A prosthetic finger's middle joint needs a hinge pin that goes in by hand and stays in. At five a hand, that makes 150 a year.

The fork is 14 mm wide over its cheeks, with a 6.2 mm gap. A 5.6 mm tongue with a round 6.4 mm bore swings in the gap through 90 degrees. Measure from the fork's middle plane, on the pivot axis:

- The holes in both cheeks are 6.4 mm round, with a flat 2.6 mm from the axis.
- At +7 mm a pocket, 1.8 mm deep, measures 6.0 mm along the flat and 7.8 mm square to it, starting at the flat.
- Between −4 and −5.5 mm two lips, square to the flat, narrow the hole to 4.9 mm. Beyond them is a 7.5 mm counterbore.

The tongue pushes the pin with up to 165 N toward its flat side. Nothing may stand out of the fork. Expect dust and sweat, and no lubrication.

The pin has to pass a plain bore, lock behind two lips and carry 165 N in bending. I print it solid in PLA, lying on a flat along its shank, so that the strands run along its legs.

The shank is 6 mm, which leaves 0.4 mm in the bores. The rectangular head fills its pocket flush and, with the flat, keeps the pin from turning, so wear stays on the round side.

A split 11.8 mm deep makes two legs. Their barbs are no wider than the shank, so they slide through freely until the lips squeeze them. Each then springs out by 0.55 mm. The split is 1.6 mm wide at its end, enough for both legs to close by 1.1 mm together.

The split lies in line with the load, so both legs bear on edge. Bending of about 300 N mm on a section modulus of about 13.5 mm³ gives 22 MPa.

CAD program (FreeCAD, mm):

```python
"""Finger pin, along -Y from the top of its head: Y = 0 here is the brief's +7 mm. Its flat faces -Z."""

import math
import FreeCAD as App
import Part
from FreeCAD import Vector

BORE = 6.4
PIN_PLAY = 0.4
DIGIT_SHANK = (BORE - PIN_PLAY, 2.4)
FINGER_HEAD = (5.6, 7.4)
HEAD_T = 1.8
DIGIT_SNAP = (11.8, 0.9, 1.6, 2.15)
BARB_L = 1.3
BARB_LAND = 0.2
LEAD_IN = 0.4
FINGER_W = 14


def tan(degrees):
    return math.tan(math.radians(degrees))


def shank_section(shank, y):
    """Across Y: round, with a flat below."""
    d, flat = shank
    half = math.sqrt((d / 2) ** 2 - flat ** 2)
    a, b = Vector(-half, y, -flat), Vector(half, y, -flat)
    arc = Part.Arc(a, Vector(0, y, d / 2), b).toShape()
    return Part.Face(Part.Wire([arc, Part.makeLine(b, a)]))


length = FINGER_W
head = FINGER_HEAD
shank = DIGIT_SHANK
snap = DIGIT_SNAP
slope = 0

r, flat = shank[0] / 2, shank[1]
depth, root_gap, end_gap, neck = snap
root = depth - root_gap / 2


def at_end(x, y):
    """A point below the pin, y from its end."""
    return Vector(x, y - length, -2 * r)


def through(wire):
    return Part.Face(wire).extrude(Vector(0, 0, 4 * r))


pin = shank_section(shank, -HEAD_T).extrude(Vector(0, HEAD_T - length, 0))
rim = [e for e in pin.Edges
       if isinstance(e.Curve, Part.Circle) and abs(e.CenterOfMass.y + length) < 1e-4]
pin = pin.makeChamfer(LEAD_IN, rim)

# Each barb's ramp, and the neck behind it, which runs out at the leg's root
ramp = [(neck, 0), (r + 1, 0), (r + 1, (BARB_L - BARB_LAND) * (r + 1 - neck) / (r - neck))]
relief = [(neck, BARB_L + (r - neck) * tan(slope)), (r + 1, BARB_L - tan(slope)), (r + 1, root), (r, root)]
cuts = []
for side in (-1, 1):
    for points in (ramp, relief):
        cuts.append(through(Part.makePolygon([at_end(side * x, y) for x, y in points + points[:1]])))

# Split, with a round root
a, b = at_end(-end_gap / 2, 0), at_end(end_gap / 2, 0)
c, d = at_end(root_gap / 2, root), at_end(-root_gap / 2, root)
cuts.append(through(Part.Wire([
    Part.makeLine(a, b),
    Part.makeLine(b, c),
    Part.Arc(c, at_end(0, root + root_gap / 2), d).toShape(),
    Part.makeLine(d, a),
])))
for tool in cuts:
    pin = pin.cut(tool)

pin = pin.fuse(Part.makeBox(head[0], HEAD_T, head[1], Vector(-head[0] / 2, -HEAD_T, -flat)))

result = pin.removeSplitter()
Part.show(result)
```
